Inside a mixer's housing, one plate carries the drive, the tray's mounts and the clamp's posts, shields the electrics below from spills, and conducts earth. From the crank axis (mm):
- stands of 22 diameter below, at (±150, ±72) under rubber mounts with M6 screws, and at (±179, 0) under posts with spigots 15 x 5, whose spacing must be exact
- a bearing block on top, its 48 nose hanging through, with four M6 screws on a 62 circle at 45°
- a motor on top at (100, 0), shaft down: 80 square flange, 50 pilot, four M5 screws on a 90 circle, with 5 of travel along x to tighten a belt
- 7 mm hexagon pillars passing at (0 and ±180, -136) and (±130, 98)
- a grommet for a 22 hole in 6 mm plate at (157, -31)
- M4 screws at (-150, 28) and (100, -70).

The room is 392 wide, from y = -136 to 104.

Earth has to pass through the joints, so the plate stays bare, and bare metal under spills means aluminium: 5052-H32, 6 mm thick, which suits the grommet and holds the 5 mm spigots. It measures 388 x 237 mm, nearly filling the room, so that it works as a roof.

Laser cutting gives the outline and openings; the two M4 holes, smaller than the plate is thick, are drilled and tapped. The two 15 mm post seats are reamed in one jig, because they alone set the posts' spacing; a 0.5 mm countersink leads the spigots in.

The motor's pilot hole and its four screw holes are slots with 5 mm of travel. The 80 mm flange covers them at either end of that travel, but there it laps the screw slots by only 0.4 mm, and liquid lying on the plate can creep under it. So once the belt is tight, a bead of silicone sealant goes round the flange. The pillars pass in 12 mm wide notches open to the edge. The bearing block's nose has 0.3 mm of play in its hole.

The part in FreeCAD (millimetres):

```python
"""Chassis. The motor's flange covers its slots, in which it slides to tighten the belt."""

import FreeCAD as App
import Part
from FreeCAD import Vector
from math import cos, radians, sin

CLEAR = {3: 3.4, 4: 4.5, 5: 5.5, 6: 6.6, 10: 11}
EDGE = 0.5  # countersink of the post seats
BASE_R = 2
BASE_REAR = 104
FRONT_FIXES = [(x, -136) for x in (-180, 0, 180)]
REAR_FIXES = [(x, 98) for x in (-130, 130)]
CHASSIS_W, CHASSIS_FRONT, CHASSIS_T, CHASSIS_GAP, PILLAR_NOTCH = 388, -134, 6, 1, 12
GROMMET_AT = (157, -31)
GROMMET_HOLE = 22
MOTOR_X = 100
MOTOR_PCD = 90
PILOT_D = 50
BELT_TAKE_UP = 5
BLOCK_NOSE_D = 48
BLOCK_PCD = 62
BLOCK_PLAY = 0.3
LEG_GRID = (300, 144)
POST_X = 179
SPIGOT_D = 15
BRAID_AT = (-150, 28)
SCREEN_CLAMP = (100, -70)


def corners(size, at=(0, 0)):
    return [(at[0] + i * size[0] / 2, at[1] + j * size[1] / 2) for j in (-1, 1) for i in (-1, 1)]


def ring_of(pcd, count, start=0):
    return [(pcd / 2 * cos(a := radians(start + 360 * k / count)), pcd / 2 * sin(a)) for k in range(count)]


def slot(start, end, d):
    """A slot of width d through the plate, between the centres of its round ends."""
    a, b = Vector(*start, 0), Vector(*end, 0)
    along = (b - a).normalize() * (d / 2)
    side = Vector(-along.y, along.x, 0)
    outline = Part.Wire([
        Part.LineSegment(a + side, b + side).toShape(),
        Part.Arc(b + side, b + along, b - side).toShape(),
        Part.LineSegment(b - side, a - side).toShape(),
        Part.Arc(a - side, a - along, a + side).toShape(),
    ])
    return Part.Face(outline).extrude(Vector(0, 0, CHASSIS_T))


LEGS = corners(LEG_GRID)
POSTS = [(-POST_X, 0), (POST_X, 0)]
BLOCK_SCREWS = ring_of(BLOCK_PCD, 4, 45)
MOTOR_SCREWS = ring_of(MOTOR_PCD, 4, 45)
MOTOR_SLOTS = [(MOTOR_X + x, y) for x, y in MOTOR_SCREWS]
CHASSIS_TAPPED = [BRAID_AT, SCREEN_CLAMP]

rear = BASE_REAR - CHASSIS_GAP
chassis = Part.makeBox(CHASSIS_W, rear - CHASSIS_FRONT, CHASSIS_T, Vector(-CHASSIS_W / 2, CHASSIS_FRONT, 0))
chassis = chassis.makeFillet(BASE_R, [e for e in chassis.Edges if e.BoundBox.ZLength > CHASSIS_T / 2])

cuts = [slot((x, y), (x, y - PILLAR_NOTCH), PILLAR_NOTCH) for x, y in FRONT_FIXES]
cuts += [slot((x, y), (x, y + PILLAR_NOTCH), PILLAR_NOTCH) for x, y in REAR_FIXES]
for d, places in (PILOT_D + BLOCK_PLAY, [(MOTOR_X, 0)]), (CLEAR[5], MOTOR_SLOTS):
    cuts += [slot((x - BELT_TAKE_UP / 2, y), (x + BELT_TAKE_UP / 2, y), d) for x, y in places]
for d, places in (
    (BLOCK_NOSE_D + BLOCK_PLAY, [(0, 0)]),
    (GROMMET_HOLE, [GROMMET_AT]),
    (CLEAR[6], LEGS + BLOCK_SCREWS),
    (4, CHASSIS_TAPPED),
    (SPIGOT_D, POSTS),  # H7, sets the posts' spacing
):
    cuts += [Part.makeCylinder(d / 2, CHASSIS_T, Vector(x, y, 0)) for x, y in places]
chassis = chassis.cut(cuts)

countersinks = [
    Part.makeCone(SPIGOT_D / 2, SPIGOT_D / 2 + EDGE, EDGE, Vector(x, y, CHASSIS_T - EDGE)) for x, y in POSTS
]
chassis = chassis.cut(countersinks)

result = chassis
Part.show(result)
```
